- Job: closes a servo's gearbox, holds the upper shaft ends and mounts the servo.
- Datum: mid-plan at the servo's base; X away from the lead, Z up; mm.
- Body below: 40.3 × 19.3 at Z 26.1, with a 0.7 high lip set in 0.85. Four 2 mm screws rise at (±17.9, ±7.4) to Z 32.6.
- Mounting: panel face at Z 26.1, 4 mm screws on 49 × 10.
- X −10.15: 6 × 10 × 2.5 bearing from Z 35.2, 125 N. The arm starts at Z 39. Wheel 17 across, up to Z 31.55.
- A 1.5 mm pin on that wheel, 6 from its axis and up to Z 34.85, must stop at ±100° from the lead's side, under 180 N.
- Gear pins end at X 0.55, Z 36.5 (120 N) and X 9.55, Z 36.35 (40 N). Gears end at Z 33.55, inside a 14.5 wheel's 5.4 bore, and Z 34.55.
- Label: 10.4 × 15.5, on top.
- Yearly need: 300,000.

Bearing, stops and mounting belong in one piece, so that the load on the stops reaches the panel without crossing a seam. I mould it in PA6-GF30, with walls of mostly 1.1 mm and a 1.2 mm roof. The ears are 2.5 mm thick, each with a sloping rib, and have 4.4 mm holes slotted to the end.

The bearing presses into a 9.95 mm seat. Blind 1.54 mm sockets take the gear pins. The busier pin's boss reaches down into the gear's bore to Z 33.75, which gives it 2.3 mm of bearing: 120 / (1.5 × 2.3) = 35 MPa.

Two ribs hang from the ceiling as stops. They are 1.5 mm thick and braced, because the pin presses on them with 180 N, centred 1.9 mm below the ceiling.

The screws form their threads in 1.6 mm pilots, which saves inserts and leaves the top clear. A raised frame with a 0.25 mm recess protects the label's edges.

CAD program (build123d, mm):

```python
"""Top cover."""

import math
from typing import NamedTuple
from build123d import *

BODY_L = 40.7
BODY_W = 19.7
LOW_SEAM, TOP_SEAM, SHOULDER = 4.5, 26.1, 34.7
DRAFT = 0.5
BOSS_DRAFT = 1
CORNER_R = 1.1
EDGE_R = 0.5
STEP_R = 0.2
WALL, ROOF, INSIDE_R = 1.1, 1.2, 0.3
LIP_H = 0.7
LIP_OUT = 0.85
LIP_PLAY = 0.1
SCREW_X = 17.9
SCREW_Y = 7.4
POST_CORE = 0.9
SCREW_CLEAR = 2.2
SCREW_PILOT = 1.6
PILOT_DEPTH = 7.2
CORNERS = [(sx, sy) for sx in (-1, 1) for sy in (-1, 1)]
SCREWS = [(sx * SCREW_X, sy * SCREW_Y) for sx, sy in CORNERS]
EAR_SPAN, EAR_W, EAR_T, EAR_R = 54.6, 18.4, 2.5, 1.4
MOUNT_X, MOUNT_Y, MOUNT_D, MOUNT_SLOT = 49, 10, 4.4, 2.8
RIB_W, RIB_H, RIB_R = 1.2, 1.2, 0.35
OUTPUT_X = -10.15
HOUSING_Z, DRUM_R, BLOCK_W, BLOCK_END, BLEND_R, ARC_R = 36.7, 9.55, 17.6, 13.9, 3, 6.7
FRAME_X, FRAME_Z, FRAME_RIM, TONGUE_X, TONGUE_R, LABEL_RECESS = 1.5, 37.3, 0.7, 1, 2, 0.25
BOSS_STEPS, SHAFT_HOLE = [(13.3, 38.2), (10.8, 38.8)], 6.3
LABEL_X = (FRAME_X + BLOCK_END) / 2


class Gear(NamedTuple):
    module: float
    teeth: int
    shift: float
    face: float
    thinned: float  # its share of the mesh's backlash

    @property
    def pitch_r(self):
        return self.module * self.teeth / 2

    @property
    def tip_r(self):
        return self.pitch_r + self.module * (1 + self.shift)

    @property
    def root_r(self):
        return self.tip_r - 2.25 * self.module


SHIFT = 0.4
WHEEL_1 = Gear(0.3, 50, -SHIFT, 1, 0.04)
PINION_1 = Gear(0.3, 10, SHIFT, 2.3, 0.01)
PINION_2, WHEEL_3 = Gear(0.4, 10, SHIFT, 3, 0.01), Gear(0.4, 35, -SHIFT, 2.5, 0.04)
PINION_3, OUTPUT_WHEEL = Gear(0.5, 10, SHIFT, 4.5, 0.01), Gear(0.5, 32, 0, 4.3, 0.03)
OUTPUT_CENTRES = 10.7  # spread by the pinion's shift, so that the brass wheel keeps its full teeth
CENTRE_X = OUTPUT_X + OUTPUT_CENTRES
OUTER_X = CENTRE_X + WHEEL_3.pitch_r + PINION_2.pitch_r
SPIGOT_L = 1.5
LEAD_IN = 0.3
DECK_Z, THRUST_H, END_FLOAT, FACE_GAP, RIM_GAP = 24, 0.25, 0.2, 0.5, 0.6
GEAR_1_Z = DECK_Z + THRUST_H
WHEEL_2_Z = GEAR_1_Z + WHEEL_1.face + RIM_GAP
GEAR_3_Z = GEAR_1_Z + WHEEL_1.face + PINION_1.face
WHEEL_3_Z = GEAR_3_Z + PINION_3.face
HUB_H = WHEEL_3_Z - FACE_GAP - WHEEL_2_Z
PINION_2_Z = WHEEL_2_Z + HUB_H - SPIGOT_L
PIN_D = 1.5
PIN_SOCKET = 1.54
SOCKET_PLAY = 0.15
PIN_BOSS_D, TOWER_D = 4, 3.2  # smaller than the roots of the pinions that bear on them
CENTRE_PIN_Z, CENTRE_PIN_L, OUTER_PIN_Z, OUTER_PIN_L = 21.5, 15, 27.35, 9
CENTRE_BOSS_Z, OUTER_BOSS_Z = WHEEL_3_Z + SPIGOT_L + END_FLOAT, PINION_2_Z + SPIGOT_L + PINION_2.face + END_FLOAT
WHEEL_ROOM = 0.3  # between the output wheel and the cover's walls
BEARING_W = 2.5
RELIEF_H = 0.25
UPPER_D = 10
UPPER_Z = 35.2
UPPER_SEAT = 9.95
UPPER_RELIEF = 8.8
STOP_ANGLE = 100
STOP_R = 6
STOP_RIB, STOP_BRACE, STOP_RIB_Z = 1.5, 3.6, 32.5
UPRIGHT = (Align.CENTER, Align.CENTER, Align.MIN)


def lean(height, draft=DRAFT):
    return height * math.tan(math.radians(draft))


def case_size(z):
    """Length and width of the case at height z: it is widest at the low seam."""
    shrink = lean(abs(z - LOW_SEAM))
    return BODY_L - 2 * shrink, BODY_W - 2 * shrink


def case_plan(z):
    length, width = case_size(z)
    with BuildSketch(Plane.XY.offset(z)) as plan:
        RectangleRounded(length, width, CORNER_R + (width - BODY_W) / 2)
    return plan.sketch


def room_plan(z, wall):
    """What lies inside a wall of this thickness and the four screw posts."""
    length, width = case_size(z)
    post = POST_CORE + wall
    with BuildSketch(Plane.XY.offset(z)) as plan:
        Rectangle(length - 2 * wall, width - 2 * wall)
        with GridLocations(2 * (SCREW_X + post), 2 * (SCREW_Y + post), 2, 2):
            RectangleRounded(4 * post, 4 * post, post, mode=Mode.SUBTRACT)
        fillet([v for v in plan.vertices() if abs(v.X) > length / 2 - wall - 0.01 or abs(v.Y) > width / 2 - wall - 0.01], INSIDE_R)
    return plan.sketch


def disc(x, y, z, d):
    with BuildSketch(Plane.XY.offset(z)) as plan:
        with Locations((x, y)):
            Circle(d / 2)
    return plan.sketch


def drafted(sketch, height, angle=DRAFT):
    """A sketch extruded up (or down, for a negative height), with walls that lean in by the angle."""
    pull = (0, 0, math.copysign(1, height))
    with BuildPart() as prisms:
        for face in sketch.faces():
            with BuildPart() as prism:
                extrude(face, abs(height), dir=pull)
                draft(prism.faces().filter_by(Plane.XY, reverse=True), Plane(face.center(), z_dir=pull), angle)
    return prisms.part


def top_rim(builder):
    return builder.faces().filter_by(Plane.XY).sort_by(Axis.Z)[-1].outer_wire().edges()


def gear_housing():
    """The raised part of the top cover: drum, neck, arc over gear 2, label frame and the steps round the spline."""
    foot = SHOULDER - 2 * EDGE_R
    with BuildPart() as housing:
        with BuildSketch(Plane.XY.offset(foot), mode=Mode.PRIVATE) as drum:
            with Locations((OUTPUT_X, 0)):
                Circle(DRUM_R)
                Rectangle(LABEL_X - OUTPUT_X, BLOCK_W, align=(Align.MIN, Align.CENTER))
            fillet([v for v in drum.vertices() if OUTPUT_X < v.X < FRAME_X], BLEND_R)
        add(drafted(drum.sketch, HOUSING_Z - foot))
        fillet(top_rim(housing), STEP_R)
        with BuildPart() as arc:
            add(drafted(disc(OUTER_X, 0, foot, 2 * ARC_R), HOUSING_Z - foot, BOSS_DRAFT))
            fillet(top_rim(arc), STEP_R)
        with BuildPart() as frame:
            with BuildSketch(Plane.XY.offset(foot), mode=Mode.PRIVATE) as outline:
                with Locations((LABEL_X, 0)):
                    RectangleRounded(BLOCK_END - FRAME_X, BLOCK_W, EDGE_R)
                with Locations((TONGUE_X, 0)):
                    Circle(TONGUE_R)
                fillet([v for v in outline.vertices() if 0.1 < abs(v.Y) < TONGUE_R], INSIDE_R)
            add(drafted(outline.sketch, FRAME_Z - foot))
            fillet(top_rim(frame), STEP_R)
            with BuildSketch(Plane.XY.offset(FRAME_Z)):
                with Locations((LABEL_X, 0)):
                    RectangleRounded(BLOCK_END - FRAME_X - 2 * FRAME_RIM, BLOCK_W - 2 * FRAME_RIM, INSIDE_R)
            extrude(amount=-LABEL_RECESS, mode=Mode.SUBTRACT)
        for d, z in BOSS_STEPS:
            with BuildPart() as step:
                add(drafted(disc(OUTPUT_X, 0, HOUSING_Z, d), z - HOUSING_Z, BOSS_DRAFT))
                fillet(top_rim(step), STEP_R)
    return housing.part


def gear_room():
    """The hollow of the top cover, with its rebate, bearing seat, pin sockets, stop ribs and screw pilots."""
    ledge, ceiling = SHOULDER - ROOF, HOUSING_Z - ROOF
    with BuildPart() as room:
        add(drafted(room_plan(TOP_SEAM, WALL), ledge - TOP_SEAM))
        add(drafted(disc(OUTPUT_X, 0, TOP_SEAM, 2 * (OUTPUT_WHEEL.tip_r + WHEEL_ROOM)), ledge - TOP_SEAM))
        extrude(room_plan(TOP_SEAM, LIP_OUT - LIP_PLAY), LIP_H + 2 * LIP_PLAY)
        with BuildSketch(Plane.XY.offset(ledge), mode=Mode.PRIVATE) as upper:
            with Locations((OUTPUT_X, 0)):
                Circle(DRUM_R - ROOF)
                Rectangle(BLOCK_END - WALL - OUTPUT_X, BLOCK_W - 2 * WALL, align=(Align.MIN, Align.CENTER))
            with Locations((OUTER_X, 0)):
                Circle(ARC_R - WALL)
        add(drafted(upper.sketch, ceiling - ledge, BOSS_DRAFT))
        with BuildSketch(Plane.XY.offset(ceiling), mode=Mode.PRIVATE) as stops:
            with Locations((OUTPUT_X + PIN_D / 2 - STOP_R * math.cos(math.radians(STOP_ANGLE)), 0)):
                with GridLocations(0, BODY_W, 1, 2):
                    RectangleRounded(STOP_RIB, BODY_W - UPPER_D - 2 * LEAD_IN, INSIDE_R, align=(Align.MIN, Align.CENTER))
                with GridLocations(0, UPPER_D + 2 * LEAD_IN + STOP_RIB + 0.2, 1, 2):
                    RectangleRounded(STOP_BRACE, STOP_RIB, INSIDE_R, align=(Align.MIN, Align.CENTER))
        add(drafted(stops.sketch, STOP_RIB_Z - ceiling), mode=Mode.SUBTRACT)
        for x, d, mouth, top in ((CENTRE_X, PIN_BOSS_D, CENTRE_BOSS_Z, CENTRE_PIN_Z + CENTRE_PIN_L), (OUTER_X, TOWER_D, OUTER_BOSS_Z, OUTER_PIN_Z + OUTER_PIN_L)):
            add(drafted(disc(x, 0, ceiling, d), mouth - ceiling, BOSS_DRAFT), mode=Mode.SUBTRACT)
            with Locations((x, 0, mouth)):
                Cylinder(PIN_SOCKET / 2, top + SOCKET_PLAY - mouth, align=UPRIGHT)
                Cone(PIN_SOCKET / 2 + LEAD_IN, PIN_SOCKET / 2, LEAD_IN, align=UPRIGHT)
        with Locations((OUTPUT_X, 0, ceiling)):
            Cone(UPPER_SEAT / 2 + LEAD_IN / 2, UPPER_SEAT / 2, LEAD_IN, align=UPRIGHT)
            for d, top in ((UPPER_SEAT, UPPER_Z + BEARING_W), (UPPER_RELIEF, UPPER_Z + BEARING_W + RELIEF_H), (SHAFT_HOLE, BOSS_STEPS[-1][1])):
                Cylinder(d / 2, top - ceiling, align=UPRIGHT)
        with Locations([(x, y, TOP_SEAM) for x, y in SCREWS]):
            Cylinder(SCREW_PILOT / 2, PILOT_DEPTH, align=UPRIGHT)
            Cone(SCREW_CLEAR / 2, SCREW_PILOT / 2, 0.4, align=UPRIGHT)
    return room.part


ear_top = TOP_SEAM + EAR_T
with BuildPart() as cover:
    add(drafted(case_plan(TOP_SEAM), SHOULDER - TOP_SEAM))
    fillet(top_rim(cover), EDGE_R)
    add(gear_housing())
    with BuildPart() as ears:
        with BuildSketch(Plane.XY.offset(TOP_SEAM), mode=Mode.PRIVATE) as outline:
            RectangleRounded(EAR_SPAN, EAR_W, EAR_R)
            with GridLocations(MOUNT_X, MOUNT_Y, 2, 2):
                Circle(MOUNT_D / 2, mode=Mode.SUBTRACT)
            with GridLocations(EAR_SPAN, MOUNT_Y, 2, 2):
                Rectangle(EAR_SPAN - MOUNT_X, MOUNT_SLOT, mode=Mode.SUBTRACT)
            fillet([v for v in outline.vertices() if abs(abs(abs(v.Y) - MOUNT_Y / 2) - MOUNT_SLOT / 2) < 0.01], INSIDE_R)
        add(drafted(outline.sketch, EAR_T))
        fillet(top_rim(ears), STEP_R)
    with BuildPart() as ribs:
        with BuildSketch(Plane.XZ):
            root, tip = BODY_L / 2 - WALL / 2, EAR_SPAN / 2 - EDGE_R
            Polygon((-tip, ear_top - EDGE_R), (tip, ear_top - EDGE_R), (tip, ear_top), (root, ear_top + RIB_H), (-root, ear_top + RIB_H), (-tip, ear_top), align=None)
        extrude(amount=RIB_W / 2, both=True)
        fillet([e for e in ribs.edges() if abs(e.center().Y) > 0 and e.center().Z > ear_top], RIB_R)
    add(gear_room(), mode=Mode.SUBTRACT)

result = cover.part
```
